Gear case at the shoulder of a robot's folding camera lift. 100 a year, outdoors.

Datum: arm pivot axis; y is measured along it from the robot's centre plane.
- Motor axis: parallel, 65 mm forward and 56 mm down. The motor housing, 108 mm across, ends at y 19, with twelve M3 threads on an 84 mm circle and two 6 mm pins on an 86 mm circle.
- Reducer: 74 mm body, 95 x 8 mm flange whose inner face lies at y 27. Its screws pass on into the motor housing.
- Sector gear on the pivot: 128 mm over its teeth, y 55.5 to 71.5, 17 of 62 teeth, swinging 72°. It meshes with a 52 mm pinion on the motor axis.
- Needle bearing 25 x 42 x 18 mm, from y 34.5.
- The arm's end, 25 mm in radius, turns at y 4 to 30.
- A lid at y 72.5 holds the shaft's second bearing and must line up with the first.
- Column: 72 mm across, its axis 5 mm forward of the pivot at y 0. Its flat top, 111 mm below the pivot, carries the motor housing's foot.
- Arm torque 230 N m at peak; needle bearing load below 3 kN in normal lifting.

Gear centres and two bearing axes depend on this case, so I mill it from 6061 plate, with the gear room, reducer bore and dowel holes cut from the lid's side. A casting would need the same machining plus a pattern, for 100 pieces.

Round the motor axis it continues the 108 mm housing, with its flat sole. From y 19 to about 31 the sole reaches over the column's top. Level with the housing's foot it would touch there, and a case that comes out slightly low would make that foot rock. So the case's sole lies 0.5 mm higher, which still leaves 6 mm under the reducer. The bore for the reducer's flange is 96 mm, which leaves a 6 mm wall. An 8 mm thick ring lies between flange and motor housing, and the reducer's screws clamp it. The two pins take the turning load: 230 N m over 86 mm is 2.7 kN each, or about 95 MPa in shear.

The gear room has a 4 mm floor; outside a 96 mm circle round the pivot it is cut only where the sector swings. The needle bearing's boss is 54 mm across, 6 mm thick round the ring. Its seat is 0.05 mm tight, because nothing else holds the ring. Two 4 mm dowels place the lid, so its bearing lines up after every opening.

The model, in CadQuery:

```python
"""Tower. The case of the lift's spur gears, about the lower arm's pivot."""

import math
import cadquery as cq

PITCH = {2: 0.4, 3: 0.5, 4: 0.7, 5: 0.8, 6: 1, 8: 1.25, 10: 1.5}  # ISO metric coarse
CLEAR = {2: 2.4, 3: 3.4, 4: 4.5, 5: 5.5, 6: 6.6, 8: 9}  # ISO 273 medium
BEARINGS = {"625": (5, 16, 5, 8.5), "6001": (12, 28, 8, 17.1), "6004": (20, 42, 12, 27), "6204": (20, 47, 14, 28.6), "3204": (20, 47, 20.6, 28.6), "NA4905": (25, 42, 18, 30),
            "6801": (12, 21, 5, 14.9), "6804": (20, 32, 7, 23.8), "6805": (25, 37, 7, 28.8)}  # bore, outside, width, inner ring
DOWEL_D = 4
DOWEL_L = 10
DRIVE_PIN_D = 6
DOWEL_PLAY = 0.02
LEAD_IN = 0.5  # chamfer on seats and shaft ends
NEEDLE_FIT = 0.05
CENTRE = [(0, 0)]


def polar(r, angle):
    return r * math.cos(math.radians(angle)), r * math.sin(math.radians(angle))


def ring(pcd, count, start=0):
    return [polar(pcd / 2, start + 360 * k / count) for k in range(count)]


def grid(xs, ys):
    return [(x, y) for x in xs for y in ys]


def both(v):
    return -v, v


def shifted(spots, by):
    return [(x + by[0], y + by[1]) for x, y in spots]


LIFT_REDUCER = dict(od=95, ft=8, pcd=84, m=3, body=74, depth=25.5, out=19, length=51.5, bore=21, shaft=26, face=62, face_pcd=46, face_holes=8, face_m=4, face_thread=6, end=34, end_pcd=27.5)
REDUCER_HOLES = 12
LIFT_RANGE = (-6.2, 66)  # from the rest pad to the stop pin
OFFSET_X, OFFSET_Z = 40, 66  # from a tie bar's pivot to its arm's
SHOULDER_TIE = (-11, 590)
SHOULDER = (SHOULDER_TIE[0] + OFFSET_X, SHOULDER_TIE[1] + OFFSET_Z)
MODULE = 2
PINION_TEETH = 24
GEAR_TEETH = 62
MESH_ANGLE = -41
SECTOR_TEETH = 17
SECTOR_ANGLE = MESH_ANGLE + 5 * 360 / GEAR_TEETH  # the lift gear is a sector, whose middle tooth lies five above the mesh
MOTOR_AT = shifted([polar(MODULE * (PINION_TEETH + GEAR_TEETH) / 2, MESH_ANGLE)], SHOULDER)[0]
COLUMN_TOP = 545
SOLE_GAP = 0.5  # from the column's top, which carries only the motor housing's foot, to the case's sole
BARREL_D = 108
BARREL_FAR = 19
BARREL_SOLE = (50, 112)
BARREL_RIB_H = 3
CUTTER_R = 6.5
BARREL_RIBS = [(40, 12), (-14, 10)]  # angle and width
BARREL_DOWELS = ring(86, 2, 135)
TOWER_PLAN = [(-16, 711), (74, 711), (120, 643), (98, 560), (26, 574), (-28, 604), (-28, 674)]
TOWER_ROOM_D = 96
TOWER_RING = (64, 37)
TOWER_FACE = 40
TOWER_SEAT = 27
TOWER_FLOOR = 44
TOWER_RIM = 72.5
TOWER_SCREWS, TOWER_DOWELS = [(-9, 703), (52, 705), (31, 582), (-22, 628)], [(3, 705), (16, 585)]
RIB_SCREWS = [polar(BARREL_D / 2 - 2, angle) for angle, _ in BARREL_RIBS]  # through the tower's lid
SHOULDER_BEARING_Y = 34.5
SPACER_W = 3
GEAR_Y = SHOULDER_BEARING_Y + BEARINGS["NA4905"][2] + SPACER_W


def about_shoulder(spots):
    return shifted(spots, (-SHOULDER[0], -SHOULDER[1]))


(motor,) = about_shoulder([MOTOR_AT])


def at(level):
    """The workplane at y = level; its spots are (x, z) and its normal is -y."""
    return cq.Workplane("XZ", origin=(0, level, 0))


def polygon(points, a, b):
    return at(a).polyline(points).close().extrude(a - b)


def discs(spots, d, a, b):
    return at(a).pushPoints(spots).circle(d / 2).extrude(a - b)


def hull(circles, a, b):
    """The outline round circles (spot, radius), given counter-clockwise, from level a to level b."""
    pairs = list(zip(circles, [*circles[1:], circles[0]]))
    normals = [math.degrees(math.atan2(q[1] - p[1], q[0] - p[0]) - math.acos((r - s) / math.dist(p, q))) for (p, r), (q, s) in pairs]
    on = lambda centre, r, angle: shifted([polar(r, angle)], centre)[0]
    outline = at(a).moveTo(*on(*circles[0], normals[-1]))
    for k, ((p, r), (q, s)) in enumerate(pairs):
        m, n = normals[k - 1], normals[k]
        outline = outline.threePointArc(on(p, r, m + (n - m) % 360 / 2), on(p, r, n)).lineTo(*on(q, s, n))
    return outline.close().extrude(a - b)


def arc_slot(r, first, last, w, a, b):
    inner, outer, middle = r - w / 2, r + w / 2, (first + last) / 2
    start_cap = shifted([polar(w / 2, first - 90)], polar(r, first))[0]
    end_cap = shifted([polar(w / 2, last + 90)], polar(r, last))[0]
    return (
        at(a)
        .moveTo(*polar(outer, first))
        .threePointArc(polar(outer, middle), polar(outer, last))
        .threePointArc(end_cap, polar(inner, last))
        .threePointArc(polar(inner, middle), polar(inner, first))
        .threePointArc(start_cap, polar(outer, first))
        .close()
        .extrude(a - b)
    )


def seat(spot, d, a, b):
    """A fitting bore with a lead-in at level a."""
    lead = cq.Solid.makeCone(d / 2 + LEAD_IN, d / 2, LEAD_IN, cq.Vector(spot[0], a, spot[1]), cq.Vector(0, math.copysign(1, b - a), 0))
    return discs([spot], d, a, b).union(cq.Workplane(obj=lead))


def tapped(spots, m, a, b):
    """A blind thread from level a to level b, drilled deeper for the tap's lead."""
    drill = discs(spots, round(m - PITCH[m], 1), b, b + math.copysign(2 * PITCH[m], b - a))
    return discs(spots, m, a, b).union(drill)


def barrel_rib(angle, wide, a, b):
    reach = BARREL_D / 2 + CUTTER_R
    flanks = shifted([polar(reach, angle + side * math.degrees((wide / 2 + CUTTER_R - 1) / reach)) for side in (-1, 1)], motor)
    return (
        polygon([motor, *flanks], a, b)
        .intersect(discs([motor], BARREL_D + 2 * BARREL_RIB_H, a, b))
        .cut(discs(flanks, 2 * CUTTER_R, a, b))
    )


def barrel(a, b):
    rear, front = about_shoulder(grid(BARREL_SOLE, (COLUMN_TOP + SOLE_GAP + 4,)))
    return hull([(motor, BARREL_D / 2), (rear, 4), (front, 4)], a, b)


def tower_body(a, b):
    """The barrel's own section, and the slanted case that rises from it."""
    case = polygon(about_shoulder(TOWER_PLAN), a, b).edges("|Y").fillet(5)
    middle = (a + b) / 2
    # the corners between barrel and case, above and below
    corners = (
        cq.selectors.BoxSelector((84, middle - 2, -10), (90, middle + 2, -4))
        + cq.selectors.BoxSelector((11, middle - 2, -89), (17, middle + 2, -82))
    )
    return barrel(a, b).union(case).edges("|Y").edges(corners).fillet(CUTTER_R)


def tower_web(d, a, b):
    """What a cutter leaves between the barrel and a ring round the pivot."""
    near, far, apart = d / 2 + CUTTER_R - 0.1, BARREL_D / 2 + CUTTER_R - 0.1, math.hypot(*motor)
    flanks = [polar(near, MESH_ANGLE + angle) for angle in both(math.degrees(math.acos((near ** 2 + apart ** 2 - far ** 2) / (2 * near * apart))))]
    return polygon([CENTRE[0], flanks[0], motor, flanks[1]], a, b).cut(discs(flanks, 2 * CUTTER_R, a, b))


def sector_room(a, b):
    """What the lift gear sweeps."""
    (low, high), half, wide = LIFT_RANGE, SECTOR_TEETH * 180 / GEAR_TEETH - 2, 26
    return arc_slot(MODULE * (GEAR_TEETH + 2) / 2 + 1 - wide / 2, SECTOR_ANGLE - half - high, SECTOR_ANGLE + half - low, wide, a, b)


r, (_, outer, wide, _) = LIFT_REDUCER, BEARINGS["NA4905"]

tower = tower_body(TOWER_FACE, TOWER_RIM).union(barrel(BARREL_FAR, TOWER_FACE))
for angle, width in BARREL_RIBS:  # they run the whole length of barrel, tower and lid
    tower = tower.union(barrel_rib(angle, width, BARREL_FAR, TOWER_RIM))
for d, level in ((outer + 12, SHOULDER_BEARING_Y), TOWER_RING):
    tower = tower.union(discs(CENTRE, d, level, TOWER_FACE)).union(tower_web(d, level, TOWER_FACE))

tower = (
    tower
    .cut(discs([motor], r["od"] + 1, TOWER_RIM, TOWER_SEAT))
    .cut(discs(CENTRE, TOWER_ROOM_D, TOWER_RIM, TOWER_FLOOR))
    .cut(sector_room(TOWER_RIM, TOWER_FLOOR))
    .union(discs(CENTRE, outer + 12, TOWER_FLOOR, GEAR_Y - 1))
    .cut(seat(motor, r["body"], TOWER_SEAT, BARREL_FAR))
    .cut(discs(shifted(ring(r["pcd"], REDUCER_HOLES), motor), CLEAR[r["m"]], TOWER_SEAT, BARREL_FAR))
    .cut(discs(shifted(BARREL_DOWELS, motor), DRIVE_PIN_D + DOWEL_PLAY, BARREL_FAR, TOWER_SEAT))
    .cut(seat(CENTRE[0], outer - NEEDLE_FIT, SHOULDER_BEARING_Y, SHOULDER_BEARING_Y + wide))
    .cut(discs(CENTRE, outer - 5, SHOULDER_BEARING_Y, GEAR_Y))
    .cut(tapped(about_shoulder(TOWER_SCREWS), 4, TOWER_RIM, TOWER_RIM - 10))
    .cut(tapped(shifted(RIB_SCREWS, motor), 3, TOWER_RIM, TOWER_RIM - 9))
    .cut(discs(about_shoulder(TOWER_DOWELS), DOWEL_D, TOWER_RIM, TOWER_RIM - DOWEL_L / 2 - 1))
)

result = tower
```
